Pegs carry a server rail on the rack's front post; this latch keeps them in their holes. Datum: the post's inside face, x forward; y from mid-height; z from the rail's back, towards the server.

- Post: up to 3 mm thick, its edge at z −0.35. Pegs, 9 mm square, at y ±15.9, z −7.9.
- Hinge pin: 2.5 mm, along y, at x −21, z −6, in bracket ears 14.6 mm apart inside.
- The bracket's web has its rear face at z −1.21 and an opening 18 mm wide from x −25.8 forward. A leaf spring presses the latch on to that face behind the pin.
- The server's ear screw needs an M5 thread on the axis y 0, z −7.9, ahead of the post: a round weld nut with a 5.8 mm pilot.

A finger must swing the latch clear within 30°. A shove on the server may pull the rail back with 300 N. 120,000 a year.

The latch is a bent lever. Its tail rests on the bracket's rear face, its neck steps up 2.4 mm to pass the post's edge, and its hook goes down in front of the post. The hook's gap is 3.7 mm, for 3 mm posts. At 30° its tip is clear of the post's edge.

A pull meets the hook close to the post's edge, on the server side of the hinge, so it turns the latch shut.

The neck has a 5.5 × 8 mm window, which leaves 8.6 mm of its 16.6 mm width. There 300 N gives 29 MPa of tension and about 225 MPa of bending. S355, 1.21 mm thick, stands this; annealed DC01 might not.

The width also passes between the pegs. The ears are bent from the same sheet, 14 mm apart outside, so they fit in the bracket's with 0.3 mm a side. The hook has a 5.9 mm hole for the nut's pilot. It is made in a progressive die and zinc plated after welding.

The model, in FreeCAD:

```python
"""Front latch. Its hook lies before the post and carries the nut for the chassis ear."""

from math import cos, radians, sin, tan
import FreeCAD as App
import Part
from FreeCAD import Vector

T = 1.21
CHANNEL_R = 0.97
PEG_Z = -7.9
HOOK_GAP = 3.7
PIVOT_X = -21
PIVOT_Z = -6
PIN_D = 2.5
LATCH_Y = 7
LATCH_TAIL = -27
NUT_PILOT = 5.8

kink, neck, hook = -11, LATCH_Y - T - CHANNEL_R, 8.3
outer_r = CHANNEL_R + T
tip, hook_end = -8.8, PEG_Z - 5


def rounded_face(corners):
    """Face of a closed polygon, from the point and the radius of each corner."""
    arcs = []
    for i, (p, r) in enumerate(corners):
        if r == 0:
            arcs.append((p, p, p))
            continue
        a = (corners[i - 1][0] - p).normalize()
        b = (corners[(i + 1) % len(corners)][0] - p).normalize()
        angle = a.getAngle(b) / 2
        setback = r / tan(angle)
        middle = p + (a + b).normalize() * (r / sin(angle) - r)
        arcs.append((p + a * setback, middle, p + b * setback))
    edges = []
    for i, (start, middle, end) in enumerate(arcs):
        edges.append(Part.LineSegment(arcs[i - 1][2], start).toShape())
        if corners[i][1] > 0:
            edges.append(Part.Arc(start, middle, end).toShape())
    return Part.Face(Part.Wire(edges))


def thickness_edges(shape, z):
    """Edges at height z that run through the thickness of the sheet."""
    return [e for e in shape.Edges if abs(e.CenterOfMass.z - z) < 0.001 and abs(e.Length - T) < 0.001]


# The joggle offsets the sheet by 2 * T
c, s, t = cos(radians(45)), sin(radians(45)), tan(radians(22.5))
slope = (2 * T - (CHANNEL_R + outer_r) * (1 - c)) / s
run = (CHANNEL_R + outer_r) * s + slope * c

# The bent sheet, seen from the side
side = [
    (LATCH_TAIL, -2 * T, 0),
    (kink + outer_r * t, -2 * T, outer_r),
    (kink + run - CHANNEL_R * t, 0, CHANNEL_R),
    (HOOK_GAP, 0, CHANNEL_R),
    (HOOK_GAP, hook_end, 0),
    (HOOK_GAP + T, hook_end, 0),
    (HOOK_GAP + T, T, outer_r),
    (kink + run - outer_r * t, T, outer_r),
    (kink + CHANNEL_R * t, -T, CHANNEL_R),
    (LATCH_TAIL, -T, 0),
]
latch = rounded_face([(Vector(x, -10, z), r) for x, z, r in side]).extrude(Vector(0, 20, 0))

# Its outline in plan, symmetric about the x axis
half = [(LATCH_TAIL, neck), (kink - 5, neck), (kink - 3.5, LATCH_Y), (kink + 4.2, LATCH_Y), (kink + 5.6, hook), (10, hook)]
outline = [*half, *[(x, -y) for x, y in reversed(half)]]
latch = latch.common(rounded_face([(Vector(x, y, -15), 0.6) for x, y in outline]).extrude(Vector(0, 0, 30)))

window = Part.makeBox(5.5, 8, 30, Vector(-2.4 - 5.5 / 2, -4, -15))
window = window.makeFillet(1, [e for e in window.Edges if e.BoundBox.ZLength > 29])
latch = latch.cut(window).removeSplitter()
latch = latch.makeFillet(2, thickness_edges(latch, hook_end))

# A pair of pierced ears, bent down from the sheet
section = [
    (-LATCH_Y, tip, 0),
    (-LATCH_Y, -T, outer_r),
    (LATCH_Y, -T, outer_r),
    (LATCH_Y, tip, 0),
    (LATCH_Y - T, tip, 0),
    (LATCH_Y - T, -2 * T, CHANNEL_R),
    (T - LATCH_Y, -2 * T, CHANNEL_R),
    (T - LATCH_Y, tip, 0),
]
ears = rounded_face([(Vector(PIVOT_X - 3.5, y, z), r) for y, z, r in section]).extrude(Vector(7, 0, 0))
ears = ears.makeFillet(2.5, thickness_edges(ears, tip))
pivot = Part.makeCylinder((PIN_D + 0.2) / 2, 50, Vector(PIVOT_X, -25, PIVOT_Z), Vector(0, 1, 0))
latch = latch.fuse(ears.cut(pivot)).removeSplitter()

nut = Part.makeCylinder(NUT_PILOT / 2 + 0.05, 3 * T, Vector(HOOK_GAP - 1.5 * T, 0, PEG_Z), Vector(1, 0, 0))
result = latch.cut(nut)
Part.show(result)
```
